We need 2,000 pins a year for the crank that tips a sorting robot's tray. Each is fixed in a 10 mm thick steel crank with a 5.97 mm bore, may not stand out at the crank's back, and carries a link on a dry 6 mm plain bush; link and bush need 10 mm of width beside the crank, and the link must be removable. The link's force acts 5.5 mm from the crank's face, 131 N in use and about 945 N in a jam, while the pin swings through 185° and back for each parcel.

The bush runs on the pin itself, so the surface must be hard and smooth. Hardened shafting is already ground to 6 mm h6 and only needs to be cut off, faced and grooved. At about 60 HRC it is too hard for a saw: an abrasive wheel cuts it off, and the ends and the groove are ground or turned with CBN.

It stays at its full 6 mm from the crank to the link's far side. Bending is greatest at the crank's face: 131 N × 5.5 mm / 21.2 mm³ = 34 MPa, and 245 MPa in a jam. A threaded or stepped pin would be weakest just there.

The length is 22 mm. Ten lie in the crank as a press fit, flush at the back, and ten carry the link. Then comes a groove 0.8 mm wide and 5 mm across for an E-clip, so the link comes off without pressing out the pin. The groove lies beyond the link and sees no bending. The ends have 0.3 mm chamfers, which start the pin in the crank and the bush.

The model, in OpenSCAD:

```openscad
// Crank pin. It is pressed through the crank, flush with its back; an E-clip keeps the link on.

$fn = 96;

PLATE_T = 8;
CRANK_T = 10;
BUSH_FLANGE_T = 1;
LINK_PLAY = 0.5;
PIN_D = 6;
CRANK_PIN_L = 22;
PIN_CLIP = [5, 11, 0.7];  // DIN 6799: groove, outside, thickness
PIN_GROOVE_W = 0.8;
PIN_CHAMFER = 0.3;
eps = 0.01;

PIN_GROOVE = CRANK_T + BUSH_FLANGE_T + PLATE_T + 2 * LINK_PLAY;

module tube(outside, bore, length) {
    difference() {
        cylinder(d = outside, h = length);
        translate([0, 0, -eps])
            cylinder(d = bore, h = length + 2 * eps);
    }
}

module chamfered_pin(d, length, c) {
    rotate_extrude()
        polygon([
            [0, 0],
            [d / 2 - c, 0],
            [d / 2, c],
            [d / 2, length - c],
            [d / 2 - c, length],
            [0, length]
        ]);
}

difference() {
    chamfered_pin(PIN_D, CRANK_PIN_L, PIN_CHAMFER);
    translate([0, 0, PIN_GROOVE])
        tube(2 * PIN_D, PIN_CLIP[0], PIN_GROOVE_W);
}
```
